On top of a robot's shoulder sits a translucent signal ring, and its open middle has to be closed against dust and splashes. With the ring's top face as zero, the opening is 112 mm wide down to 4 mm and 104 mm wide below that; a round circuit board of 132 mm, with its upper face 10 mm down and three holes on a 60 mm circle, hangs under the opening and must be held so that its lamps shine up into the ring. The parts are joined for good before they go onto the robot, the only loads are the board's 40 g or so and a hand leaning on the top, and 200 are needed a year.

This piece is lid and board holder in one. It is printed in PA12 powder, since a mould would not pay for 200 a year and the bosses inside then cost nothing extra.

The lid drops into the opening from above: 111.6 mm across at the top, 103.6 mm below, so its flange rests on the ring's step with 0.2 mm all round for adhesive. The bond seals it. A shallow dome, 4 mm high, sheds water and stiffens the roof, which grows from about 3 mm near the edge to 6 mm in the middle.

Inside, a 98 mm hollow saves powder and leaves a 2.8 mm wall. Three 8 mm bosses reach down to the board's face. Their 2.3 mm holes take 2.9 mm tapping screws, so no inserts are needed, and they end 0.5 mm below the level of the ring's top face, so they stay blind under the dome.

CAD program (FreeCAD, mm):

```python
"""Shoulder cap. z points up, out of the ring; z = 0 lies 8 mm below the ring's top face."""

import math

import FreeCAD as App
import Part
from FreeCAD import Vector

RING_H = 8
TOP_CAP_D = 112
CAP_PLAY = 0.4


def bolt_circle(z, pcd, count):
    """Places on a circle, half a pitch off the x axis."""
    angles = [math.radians((k + 0.5) * 360 / count) for k in range(count)]
    return [Vector(pcd / 2 * math.cos(a), pcd / 2 * math.sin(a), z) for a in angles]


def dome_curve(points):
    start = points[1] - points[0]
    curve = Part.BSplineCurve()
    curve.interpolate(
        Points=points,
        InitialTangent=Vector(0.6 * start.x, 0, start.z),
        FinalTangent=Vector(-1, 0, 0),
    )
    return curve.toShape()


LIGHT_BOARD_Z = -2
LIGHT_BOARD_PCD = 60

rim = Vector((TOP_CAP_D - CAP_PLAY) / 2, 0, RING_H)
top = Vector(0, 0, RING_H + 4)
spigot_r = (TOP_CAP_D - 8 - CAP_PLAY) / 2
inside_r = (TOP_CAP_D - 14) / 2

dome = dome_curve([rim, Vector(30, 0, RING_H + 3), top])
outline = Part.makePolygon([
    top,
    Vector(0, 0, RING_H - 2),
    Vector(inside_r, 0, RING_H - 2),
    Vector(inside_r, 0, LIGHT_BOARD_Z),
    Vector(spigot_r, 0, LIGHT_BOARD_Z),
    Vector(spigot_r, 0, 4),
    Vector(rim.x, 0, 4),
    rim,
])
section = Part.Face(Part.Wire([dome] + outline.Edges))
cap = section.revolve(Vector(0, 0, 0), Vector(0, 0, 1), 360)

places = bolt_circle(LIGHT_BOARD_Z, LIGHT_BOARD_PCD, 3)
bosses = [Part.makeCylinder(8 / 2, RING_H - LIGHT_BOARD_Z, p) for p in places]  # bosses for the light board
cap = cap.multiFuse(bosses).removeSplitter()
cap = cap.cut([Part.makeCylinder(2.3 / 2, 9.5, p) for p in places])

result = cap
Part.show(result)
```
